Behind the strike plate of an entrance door's frame, which is 1.5 mm stainless steel 304, a support must hold the hexagonal stop block that the door's latch rests against. The block is 13 mm across flats; its seat lies 12.5 mm behind the plate's back, and an M4 countersunk screw through it reaches 4 mm past that seat. Centred on the same height, the 24 mm high latch enters beside the block, reaches 4.5 mm behind the plate and may sit 2 mm high or low as the leaf sags. Door seals press it sideways on the block with about 110 N, through 100,000 closings indoors. There is room for 30 mm behind the plate and 16 mm from the screw's axis toward the landing; 4,000 a year.

A U-shaped bridge gives the block a seat at the right depth and leaves the latch's path open. It is laser-cut from 4 mm S235, folded, and welded to the strike by the ends of its legs, with 309L filler, which suits plain steel on stainless.

The 4 mm web is as thick as the screw's reach, so the M4 thread has more than five turns in it without a separate nut. The legs are 32 mm apart inside, which leaves the latch 4 mm above and below, twice the expected sag. They stand 12.5 mm from the web's inner face to the strike.

The strip is 24 mm wide, so it stays 4 mm inside the room toward the landing. The inside bend radius equals the thickness. The latch stops 8 mm short of the web, clear of the bends. The thread is cut after folding and masked when the frame is coated.

The model, in CadQuery:

```python
"""Latch box. The origin is the middle of the block's seat; x points away from the strike, y up, z toward the room."""

import cadquery as cq

T = 1.5
STEP1_U = 18
LATCH_H = 24
ECCENTRIC_L = 16
BOX_T = 4
ECCENTRIC_U = STEP1_U - 0.5
BOX_U = ECCENTRIC_U + ECCENTRIC_L

leg, side = BOX_U - STEP1_U - 2 * T, LATCH_H / 2 + 8

inside = (
    cq.Workplane("XY", origin=(-leg, 0, 0))
    .box(leg, 2 * (side - BOX_T), 2 * 12, centered=(False, True, True))
    .edges("|Z and >X")
    .fillet(BOX_T)
)

box = (
    cq.Workplane("XY", origin=(-leg, 0, 0))
    .box(leg + BOX_T, 2 * side, 2 * 12, centered=(False, True, True))
    .edges("|Z and >X")
    .fillet(BOX_T + BOX_T)
    .cut(inside)
    .faces(">X")
    .workplane(origin=(0, 0, 0))
    .hole(2 * 2)  # M4
)

result = box
```
